Design the rail that closes the foot of a vending kiosk's back and holds the lower edge of a removable rear panel, 300 a year, indoors. Take the deck's top as height 0 and the cabinet's rear face as depth 0. The rail stands on the deck, to which it is welded, between two posts 1,046 mm apart. The panel weighs about 10 kg, which two screws near its top carry on the posts, and its lower edge is at height 29. From there a hook 990 wide and 1.5 thick hangs down to height 18, with its rear-facing side at depth 20.3. The panel is tilted in from outside, and its foot must not pull out.

What holds the panel is a lip standing just outside its hook. The rail therefore rises 27 from the deck at the rear face, runs 20 inward, and turns down again by 15. The lip's inner face is at depth 20, so the hook has 0.3 of play.

The hook reaches 9 below the rail's top. The lip ends at height 12, 6 lower than the hook's tip, so the hook bears on flat sheet. A gap of 2 stays under the panel's edge for paint and tilting.

It is one strip of 1.5 mm DC01, laser cut and folded twice. The two folds also stiffen it over its 1,042 mm, which leaves 2 at each post. The second fold needs a goose-neck punch, because the flange stands in the way of a straight one.

CAD program (build123d, mm):

```python
"""Bottom rail."""

from build123d import *

T = 1.5
DECK = 200
BACK_HALF = 521
BACK_D = 20
BACK_GAP = 2
LOWER_Z = (229, 858)


def section(points, t=T, rolled=None):
    """Sheet of thickness t, to the left of a line through points; rolled gives a corner's outside radius by its number."""
    line = [Vector(p) for p in points]
    ways = [(b - a).normalized() for a, b in zip(line, line[1:])]
    lefts = [Vector(-w.Y, w.X) for w in (ways[0], *ways, ways[-1])]
    other = [p + (a + b) * (t / (1 + a.dot(b))) for p, a, b in zip(line, lefts, lefts[1:])]
    with BuildSketch() as sheet:
        with BuildLine():
            Polyline(*line, *other[::-1], close=True)
        make_face()
        for k in range(1, len(line) - 1):
            outside = (rolled or {}).get(k, 2 * t)
            outer, inner = (line[k], other[k]) if ways[k - 1].cross(ways[k]).Z > 0 else (other[k], line[k])
            fillet(sheet.vertices().sort_by_distance(inner)[0], outside - t)
            fillet(sheet.vertices().sort_by_distance(outer)[0], outside)
    return sheet.sketch


height = LOWER_Z[0] - BACK_GAP - DECK

with BuildPart() as rail:
    extrude(Plane.YZ * section([(0, 0), (0, height), (-BACK_D, height), (-BACK_D, height - 15)]), BACK_HALF, both=True)

result = rail.part
```
